A cutting carriage's two-stage worm drive needs a grease-tight housing that also carries its neighbours. Datum: axle centre, mid-width. u rises rearward at 25°, y runs across, w is square to both; mm.

1. Axle bearing 32 x 10, outer face y -35. A separate cover on y 30 carries the other.
2. Worm shaft along w at u 25.53, y -17.04: bearings 22 x 7 from w -28, 19 x 6 from w 44.
3. Motor along u at y 0, w 33: face u 74, pilot 22, four M4 at 26 x 55.
4. Clutch pivot 5 diameter at u 22, y 0, w -30; cable M5 at u 62, y 21, w -7.
5. Body mouth 60 x 65, from w 0, over u 62 to 74; two M4 in each side at u 68, w 13 and 46.
6. Cross slide: plumb face 30 ahead, four M5 at 40 x 42, centred 57 up.
7. Gas bracket: level face 88 up, two M5 at y -12 and 12, 22 ahead.
8. Torch load 100 N, up to 197 off centre.
9. 500 yearly.
10. On face y -35: heat shield's trim lug, two M4, 24 ahead, 70 and 81 up; oxygen cock's stop pin, 5 diameter, 22 behind, 82 up.

Both worm meshes depend on centre distances, so one piece holds the worm shaft, the motor and one axle bearing. At 500 a year I sand cast it in A356 and machine every mating face.

The mould parts at the open side, y 30, and the inside draws out there with 1 degree of draft. The far wall is only 3 mm thick, with a boss that gives the axle bearing its full 10 mm.

The worm shaft's seats get smaller upward, 22 then 19 mm, so both are bored in line from below. A 15 mm hole behind the upper seat lets the bearing be levered out.

The front wall is 13 mm thick for the cross slide's M5 threads. The torch load twists that joint with 100 x 0.197 = 19.7 N m. Four screws 29 mm from its centre take 170 N each from the twist. With a quarter of the load itself, 25 N, the worst one takes 188 N.

Five threaded holes would leak grease if their screws went in dry. The cross slide's lower two M5 holes are 16.5 mm deep and break through the 13 mm wall into the grease. The cable's M5 and the two M3 beside the lower worm bearing also run through. So I have the screws in all five set in liquid gasket. The cable's screw is turned again as the wire stretches, so its gasket is a kind that never hardens.

The cable's screw is hollow, and grease can still creep out through the 0.35 mm gap round its sliding wire. I ask the clutch cable's designer for a nitrile wiper, bonded to the screw's inner end. It is 3 mm long and 4 mm outside, to pass the M5 thread, and its 1.3 mm bore grips the 1.5 mm wire.

The model, in FreeCAD:

```python
"""Gear case. Its origin is the axle centre, with x along u and z along w.

uw() turns level places into u and w; their heights count from the rail's underside, 43.04 below the axle.
"""

import FreeCAD as App
import Part
from FreeCAD import Vector
from math import asin, cos, radians, sin, tan

NX = (-1, 0, 0)
PY = (0, 1, 0)
NY = (0, -1, 0)
PZ = (0, 0, 1)
SIDES = (-1, 1)  # torch side, far side
COARSE = {3: 0.5, 4: 0.7, 5: 0.8, 6: 1, 8: 1.25, 10: 1.5}  # ISO 261
TIGHT = 0.02  # undersize of a dowel's seat
SEAT_698 = 18.99
SEAT_608 = 21.99
SEAT_6201 = 31.99


class Bore:
    """A hole from its mouth. Kinds: drill, flat (square floor), ream, bore, tap."""

    def __init__(self, kind, d, at, way, depth, through=False, sink=0):
        self.kind = kind
        self.d = d
        self.at = at
        self.way = way
        self.depth = depth
        self.through = through
        self.sink = sink  # diameter of a 90 degree lead-in

    @property
    def pitch(self):
        return COARSE[self.d]


class Gear:
    """Involute teeth, and the pitch diameter of the single-start worm that drives them."""

    def __init__(self, module, teeth, worm):
        self.module = module
        self.teeth = teeth
        self.worm = worm

    @property
    def helix(self):
        return asin(self.module / self.worm)

    @property
    def d(self):
        return self.module * self.teeth / cos(self.helix)

    @property
    def centres(self):
        return (self.d + self.worm) / 2


def polar(r, angle, x=0, y=0):
    return x + r * cos(radians(angle)), y + r * sin(radians(angle))


def turn(x, y, angle):
    return polar(x, angle, *polar(y, angle + 90))


def at_y(point, y):
    return point[0], y, point[1]


RAIL_T = 3.04
WHEEL_D, SLOPE = 80, 25
AXLE_Z = RAIL_T + WHEEL_D / 2
REARWARD, PLUMB = (at_y(polar(1, a - SLOPE), 0) for a in (0, -90))


def uw(x, z, *radius):
    return (*turn(x, z - AXLE_Z, -SLOPE), *radius)


FIRST_STAGE = Gear(0.8, 30, worm=10)
AXLE_STAGE = Gear(1, 35, worm=16)  # 4200 rpm / (30 x 35) on an 80 mm wheel gives 1005 mm/min
MOTOR_W, SHAFT_U, SHAFT_Y = 33, AXLE_STAGE.centres, -FIRST_STAGE.centres
BEARING_698 = (8, 19, 6)
HALF_WIDTH, CASE_FACE, CASE_NOSE, CASE_TOP, SEAM, MOTOR_FACE = 35, 30, 30, 131, 62, 74
STOCK = 1.5
DRAFT = 1.5
AXLE_BEARING_Y, CASE_FLOOR, CASE_BOSS_R = 25, -32, 24.5
SPIGOT_HALF, SPIGOT_TOP, SPIGOT_R = 30, 65, 15
UPPER_BEARING_W = 44
MOTOR_PILOT = 22
CASE_ROOM = [uw(-17, 116.5, 4), uw(-17, 68, 4), uw(-CASE_BOSS_R, 58, 4), (-CASE_BOSS_R * tan(radians(45 + SLOPE / 2)), -CASE_BOSS_R, CASE_BOSS_R), (42, -CASE_BOSS_R, 4), (55, -12, 5), (55, 46, 5), uw(21, 116.5, 5)]
CASE_BOSSES = [  # outline, and the y to which it stands
    ([(2, -29), (7, -21, 3), (58, -21), (58, -29)], 12),
    ([(-5, UPPER_BEARING_W), (60, UPPER_BEARING_W), (60, 56), (-5, 56)], -3)]
FORK_U, FORK_Y, WIRE_ARM, WIRE_W = 22, 0, 21, -7
COVER_SCREWS = [uw(-23.5, 69), uw(-23, 110), uw(8, 125), (57, 56), (55.5, -23.5)]
COVER_DOWELS = [uw(-23.5, 95), (58.5, 20)]
RETAINER_SCREWS = [polar(20, a) for a in (60, 180, 300)]
CAP_SCREW_R = 14.5
MOTOR_SCREWS = [(13 * a, 27.5 * b) for a in SIDES for b in SIDES]
BODY_SCREW_U, BODY_SCREW_W = 68, (13, 46)
HOUSING_SCREWS = [(20 * a, 21 * b) for a in SIDES for b in SIDES]
BRACKET_SCREWS = [(-22, 12 * s) for s in SIDES]
LUG_SCREWS = [(-24, 124), (-24, 113)]
BAR_Z = 100
COCK_AT, COCK_STOP_R = (22, 142), 17
COCK_STOP_AT = polar(COCK_STOP_R, 270, *COCK_AT)
# The bearing cap's M3, the cable's M5 and the cross slide's lower two M5 reach the grease: their screws are set in liquid gasket
CASE_HOLES = [
    Bore("bore", SEAT_6201, (0, -HALF_WIDTH, 0), PY, 10, True, 33),
    *[Bore("tap", 3, at_y(p, -HALF_WIDTH), PY, 6.5) for p in RETAINER_SCREWS],
    *[Bore("tap", 4, at_y(uw(*p), -HALF_WIDTH), PY, 8) for p in LUG_SCREWS],
    Bore("ream", 5 - TIGHT, at_y(uw(*COCK_STOP_AT), -HALF_WIDTH), PY, 9),
    *[Bore("tap", 4, at_y(p, CASE_FACE), NY, 9) for p in COVER_SCREWS],
    *[Bore("ream", 3 - TIGHT, at_y(p, CASE_FACE), NY, 6) for p in COVER_DOWELS],
    Bore("bore", SEAT_608, (SHAFT_U, SHAFT_Y, -CASE_NOSE), PZ, 10, True, 23),
    Bore("drill", 21.5, (SHAFT_U, SHAFT_Y, -CASE_NOSE), PZ, CASE_NOSE + UPPER_BEARING_W - 0.3),  # its point leaves the upper seat's lead-in
    Bore("bore", SEAT_698, (SHAFT_U, SHAFT_Y, UPPER_BEARING_W), PZ, BEARING_698[2]),
    Bore("flat", 15, (SHAFT_U, SHAFT_Y, UPPER_BEARING_W + BEARING_698[2]), PZ, 7, True),  # the bearing is levered out through it
    *[Bore("tap", 3, (SHAFT_U + s * CAP_SCREW_R, SHAFT_Y, -CASE_NOSE), PZ, 10, True) for s in SIDES],
    Bore("ream", 5 - TIGHT, (FORK_U, FORK_Y, -CASE_NOSE), PZ, 10, True),
    Bore("bore", MOTOR_PILOT, (MOTOR_FACE, 0, MOTOR_W), NX, 20, True, 23),
    *[Bore("tap", 4, (MOTOR_FACE, y, MOTOR_W + w), NX, 10) for y, w in MOTOR_SCREWS],
    Bore("tap", 5, (SEAM, FORK_Y + WIRE_ARM, WIRE_W), NX, 7.5, True),
    *[Bore("tap", 4, (BODY_SCREW_U, s * SPIGOT_HALF, w), (0, -s, 0), 11.5) for s in SIDES for w in BODY_SCREW_W],
    *[Bore("tap", 5, at_y(uw(-CASE_NOSE, BAR_Z + z), y), REARWARD, 16.5) for y, z in HOUSING_SCREWS],
    *[Bore("tap", 5, at_y(uw(x, CASE_TOP), y), PLUMB, 10) for x, y in BRACKET_SCREWS]]
CASE_OUTLINE = [uw(-CASE_NOSE, CASE_TOP), (-CASE_NOSE * tan(radians(45 + SLOPE / 2)), -CASE_NOSE), (SEAM, -CASE_NOSE),
                (SEAM, (CASE_TOP - AXLE_Z) / cos(radians(SLOPE)) - SEAM * tan(radians(SLOPE)))]


def side(y):
    """The side view's placement at y."""
    return App.Placement(Vector(0, y, 0), App.Rotation(Vector(1, 0, 0), 90))


def outline(corners, inset=0):
    """A closed wire from corners (x, y) or (x, y, radius), drawn in by inset."""
    points, ends, edges = [Vector(c[0], c[1], 0) for c in corners], [], []
    area = sum(points[k - 1].cross(points[k]).z for k in range(len(points)))
    for k, corner in enumerate(corners):
        p = points[k]
        a = (points[k - 1] - p).normalize()
        b = (points[(k + 1) % len(points)] - p).normalize()
        middle = (a + b).normalize()
        half = a.getAngle(b) / 2
        inward = inset if b.cross(a).z * area > 0 else -inset  # negative in a hollow corner
        p = p + middle * (inward / sin(half))
        if len(corner) > 2:
            r = corner[2] - inward
            ends.append((p + a * (r / tan(half)), p + middle * (r / sin(half) - r), p + b * (r / tan(half))))
        else:
            ends.append((p,))
    for k, here in enumerate(ends):
        edges.append(Part.LineSegment(ends[k - 1][-1], here[0]).toShape())
        if len(here) > 1:
            edges.append(Part.Arc(*here).toShape())
    return Part.Wire(edges)


def across(corners, y0, y1, taper):
    """Extrudes a side view from y0 to y1, narrowing by the taper."""
    start = outline(corners)
    start.Placement = side(y0)
    end = outline(corners, abs(y1 - y0) * tan(radians(taper)))
    end.Placement = side(y1)
    return Part.makeLoft([start, end], True, True)


def spun(profile):
    """The solid of a turned profile, about z."""
    points = [(0, profile[0][1]), *[(d / 2, z) for d, z in profile if d], (0, profile[-1][1])]
    wire = Part.makePolygon([Vector(x, 0, z) for x, z in points + points[:1]])
    return Part.Face(wire).revolve(Vector(0, 0, 0), Vector(0, 0, 1), 360)


def drill(shape, holes):
    """Cuts holes; threads stand at their major diameter."""
    for h in holes:
        lead = (h.sink - h.d) / 2 if h.sink else 0
        profile = [*([(h.sink, 0)] if lead else []), (h.d, lead), (h.d, h.depth)]
        if not h.through and h.kind in ("tap", "ream"):
            d, more = (h.d - h.pitch, 2 * h.pitch) if h.kind == "tap" else (round(h.d, 1) - 0.2, 1)
            profile += [(d, h.depth), (d, h.depth + more)]
        if not h.through and h.kind in ("tap", "ream", "drill"):
            profile.append((0, profile[-1][1] + 0.3 * profile[-1][0]))
        tool = spun(profile)
        tool.Placement = App.Placement(Vector(*h.at), App.Rotation(Vector(0, 0, 1), Vector(*h.way)))
        shape = shape.cut(tool)
    return shape


def spigot_face(play=0):
    half, top = SPIGOT_HALF - play, SPIGOT_TOP - play
    return outline([(-half, play, 7), (half, play, 7), (half, top, SPIGOT_R - play), (-half, top, SPIGOT_R - play)])


def case_room():
    room = across(CASE_ROOM, CASE_FACE + STOCK, CASE_FLOOR, 1)
    height = -AXLE_BEARING_Y - CASE_FLOOR
    r = CASE_BOSS_R + 1
    room = room.cut(Part.makeCone(r, r - height * tan(radians(DRAFT)), height, Vector(0, CASE_FLOOR, 0), Vector(0, 1, 0)))
    for corners, y in CASE_BOSSES:
        room = room.cut(across(corners, CASE_FLOOR, y, 1))
    return room


def case_skin():
    """The gear case's outside as cast, parted at its open face."""
    grown = STOCK + 1.2
    nose, rear, top = CASE_NOSE + grown, SEAM + grown, SPIGOT_TOP + grown
    crest = (CASE_TOP + grown - AXLE_Z - top * cos(radians(SLOPE))) / sin(radians(SLOPE))
    corners = [uw(-nose, CASE_TOP + grown, 3), (-nose * tan(radians(45 + SLOPE / 2)), -nose, nose + 1), (rear, -nose, 3), (rear, -grown, 3),
               (MOTOR_FACE + grown, -grown, 3), (MOTOR_FACE + grown, top, 3), (crest, top)]
    return across(corners, CASE_FACE + STOCK, -HALF_WIDTH - STOCK, 1)


profile = Part.makePolygon([Vector(x, CASE_FACE, z) for x, z in CASE_OUTLINE + CASE_OUTLINE[:1]])
case = Part.Face(profile).extrude(Vector(0, -HALF_WIDTH - CASE_FACE, 0))

spigot = spigot_face(0.1)
spigot.Placement = App.Placement(Vector(SEAM, 0, 0), App.Rotation(Vector(1, 1, 1), 120))  # x along y, y along z
case = case.fuse(Part.Face(spigot).extrude(Vector(MOTOR_FACE - SEAM, 0, 0))).removeSplitter()

case = case.common(case_skin())
case = case.cut(case_room())
case = drill(case, CASE_HOLES)

result = case.removeSplitter()
Part.show(result)
```
